A lamp unit throws a parallel beam past a wafer's edge. This part holds its optics in line. Two stand side by side, axes 50 mm apart along y. Datum: the axis, z 0 on the mounting plate's top.

What it must fit:
- Plate: a 34 mm seat, 4 deep, and M3 threads at x ±21.
- Lens: 30 mm across, plano-convex, edge 2 mm, 5.9 thick at the middle, flat side up at z 3. It focuses 56 mm above that face.
- At the focus, a pinhole disc 9.5 x 0.1 with a 0.5 mm hole; on it an opal glass 9.5 x 1.
- An LED 1.9 high, on the underside of a board with screw holes at y ±10, must sit 0.5 above the glass.
- Beam at least 26 mm across, with no stray reflections.
- No load beyond handling. 600 a year.

Focus sets the length. The pinhole lies at z 59, and disc, glass, gap and LED add 3.5 mm, so the board rests on the top face at z 62.5 and the LED's gap needs no adjustment.

Pilot and lens seat must share an axis, so the tube is turned from 6061 with those two cut in one chucking. Black anodising alone doesn't take care of reflections. The opal glass scatters light through the hole under the pinhole onto the bore's wall, from z 40 down, and at 14 to 37 degrees to the wall a smooth black surface still mirrors some of it into the lens. So the bore has a sharp 60 degree thread, 0.5 pitch and 0.43 deep, from the lens's ledge up to z 42. Its flanks meet that light within 16 degrees of square and send what they mirror back up, away from the lens. It leaves 0.57 mm of ledge. The program draws it as rings.

The bore is 28 mm, which passes the beam and leaves a ledge for the 30 mm lens. The lens reaches 2.9 mm below the plate's surface and the pilot 3 mm, so the glass is protected on the bench. Under the pinhole a 4 mm hole runs through 3 mm of roof; the cone that fills the lens is only about 2 mm wide where it leaves.

The flange is 49 mm across, which leaves 1 mm to the next tube. With a 36 mm body, an M3 head at radius 21 just clears the wall. The roof is 6.5 mm thick for the board's M3 threads.

CAD program (CadQuery, mm):

```python
"""Lens tube. Holds a pinhole at the lens's focus, the diffuser on it."""

import cadquery as cq

CLEAR = {2: 2.4, 3: 3.4, 4: 4.5, 5: 5.5, 6: 6.6}
LEAD_IN = 0.5
LENS_D = 30
LENS_SEAT = 3
PINHOLE_T = 0.1
PINHOLE_SEAT_D = 9.7
FOCUS = 59
DIFFUSER_T, LED_GAP, LED_H = 1, 0.5, 1.9  # opal glass on the pinhole: the beam's edges get 85% of the middle's light, also with the LED 0.3 off the axis
TUBE_D, TUBE_BORE, TUBE_ROOF, TUBE_APERTURE = 36, 28, 6.5, 4
TUBE_H = FOCUS + PINHOLE_T + DIFFUSER_T + LED_GAP + LED_H
TUBE_FLANGE_D = 49
TUBE_FLANGE_T = 4
TUBE_SEAT_D = 34
TUBE_PILOT_H = 3
TUBE_PLAY = 0.1
TUBE_SCREW_R, LAMP_SCREW_R = 21, 10
BAFFLE_PITCH, BAFFLE_DEPTH, BAFFLE_TURNS = 0.5, 0.43, 78  # a sharp 60 degree thread, drawn as rings: a smooth bore would mirror scattered light into the lens


def turned(*points):
    """Revolves (diameter, z) points about Z."""
    return (
        cq.Workplane("XZ")
        .polyline([(d / 2, z) for d, z in points])
        .close()
        .revolve(360, (0, 0, 0), (0, 1, 0))
    )


TUBE_OUTSIDE = [
    (TUBE_SEAT_D - TUBE_PLAY - 1, -TUBE_PILOT_H),
    (TUBE_SEAT_D - TUBE_PLAY, LEAD_IN - TUBE_PILOT_H),
    (TUBE_SEAT_D - TUBE_PLAY, 0),
    (TUBE_FLANGE_D, 0),
    (TUBE_FLANGE_D, TUBE_FLANGE_T - LEAD_IN),
    (TUBE_FLANGE_D - 1, TUBE_FLANGE_T),
    (TUBE_D, TUBE_FLANGE_T),
    (TUBE_D, TUBE_H - LEAD_IN),
    (TUBE_D - 1, TUBE_H),
]
BAFFLE = [
    (TUBE_BORE + 2 * deep, LENS_SEAT + (k + up) * BAFFLE_PITCH)
    for k in reversed(range(BAFFLE_TURNS))
    for up, deep in ((0.5, 0), (0, BAFFLE_DEPTH))
]
TUBE_INSIDE = [
    (PINHOLE_SEAT_D, TUBE_H),
    (PINHOLE_SEAT_D, FOCUS),
    (TUBE_APERTURE, FOCUS),
    (TUBE_APERTURE, TUBE_H - TUBE_ROOF),
    (TUBE_BORE, TUBE_H - TUBE_ROOF),
    *BAFFLE,
    (LENS_D + TUBE_PLAY, LENS_SEAT),
    (LENS_D + TUBE_PLAY, 0.3 - TUBE_PILOT_H),
    (LENS_D + TUBE_PLAY + 0.6, -TUBE_PILOT_H),
]

tube = (
    turned(*TUBE_OUTSIDE, *TUBE_INSIDE)
    .copyWorkplane(cq.Workplane("XY", origin=(0, 0, TUBE_FLANGE_T)))
    .pushPoints([(-TUBE_SCREW_R, 0), (TUBE_SCREW_R, 0)])
    .hole(CLEAR[3], TUBE_FLANGE_T)
    .copyWorkplane(cq.Workplane("XY", origin=(0, 0, TUBE_H)))
    .pushPoints([(0, -LAMP_SCREW_R), (0, LAMP_SCREW_R)])
    .hole(3, TUBE_ROOF)
)

result = tube
```
